This piece sets how deep a 12 mm tool shank goes into its chuck, and lets coolant through to the tool. It works in an M10 x 1 thread that runs from the datum, the rear end of the thread, to 22.5 mm ahead, where the 12 mm tool bore begins. The shank's end must be stopped anywhere from 22.5 to 32.5 mm. A coolant tube ends 0.3 mm behind the datum. The setter uses a 4 mm hex key from either end, and the setting must not drift when the machine vibrates. Coolant needs a clear bore of at least 4 mm. One per chuck makes 2,000 a year.

A hollow screw does both jobs. It is 20.5 mm long: fully back it clears the coolant tube by 2.3 mm, and fully forward it keeps 10.5 mm in the thread.

The through bore is 4.1 mm. A hex socket of 4.05 mm across flats is broached 5 mm deep into each end, so the bore just cuts into the flats and the corners take the key.

Against drift, a blind hole in the side, 2.8 mm wide and 2.1 mm deep, holds a rubber pellet that rubs in the thread. The hole sits 7.5 mm from the rear end, beyond the socket, and is still inside the thread when the stop is fully forward. It leaves 0.85 mm of wall to the bore.

The stop is turned from 42CrMo4, then hardened for the small sockets' sake and blackened.

The model, in OpenSCAD:

```openscad
// Length stop. z = 0 is its own rear end, 2 mm ahead of the thread's rear end
// when the stop is fully back; z points toward the tool.

$fn = 96;

CHAMFER = 0.6;
STOP_D = 10;
STOP_L = 20.5;
STOP_BORE = 4.1;
STOP_KEY = 4;
PELLET_Z = 7.5;
PELLET_HOLE = 2.8;
PELLET_DEEP = 2.1;
KEY_PLAY = 0.05;
KEY_DEEP = 5;
STOP_SOCKET = STOP_KEY + KEY_PLAY;
eps = 0.01;

// The outline of a cylinder with chamfered ends.
function rod(d, length, edge) = [
    [d / 2 - edge, 0],
    [d / 2, edge],
    [d / 2, length - edge],
    [d / 2 - edge, length]
];

STOP = rod(STOP_D, STOP_L, CHAMFER);

// An outline revolved about z, closed at the axis or at a through bore.
module turned(outline, bore = 0) {
    rotate_extrude()
        polygon(concat(
            [[bore / 2, outline[0][1]]],
            outline,
            [[bore / 2, outline[len(outline) - 1][1]]]
        ));
}

// A hexagonal socket, sized across its flats.
module socket(flats, deep) {
    cylinder(r = flats / 2 / cos(30), h = deep, $fn = 6);
}

difference() {
    turned(STOP, STOP_BORE);

    translate([0, 0, -eps])
        socket(STOP_SOCKET, KEY_DEEP + eps);
    translate([0, 0, STOP_L - KEY_DEEP])
        socket(STOP_SOCKET, KEY_DEEP + eps);

    translate([STOP_D / 2 - PELLET_DEEP, 0, PELLET_Z])
        rotate([0, 90, 0])
            cylinder(d = PELLET_HOLE, h = STOP_D / 2);
}
```
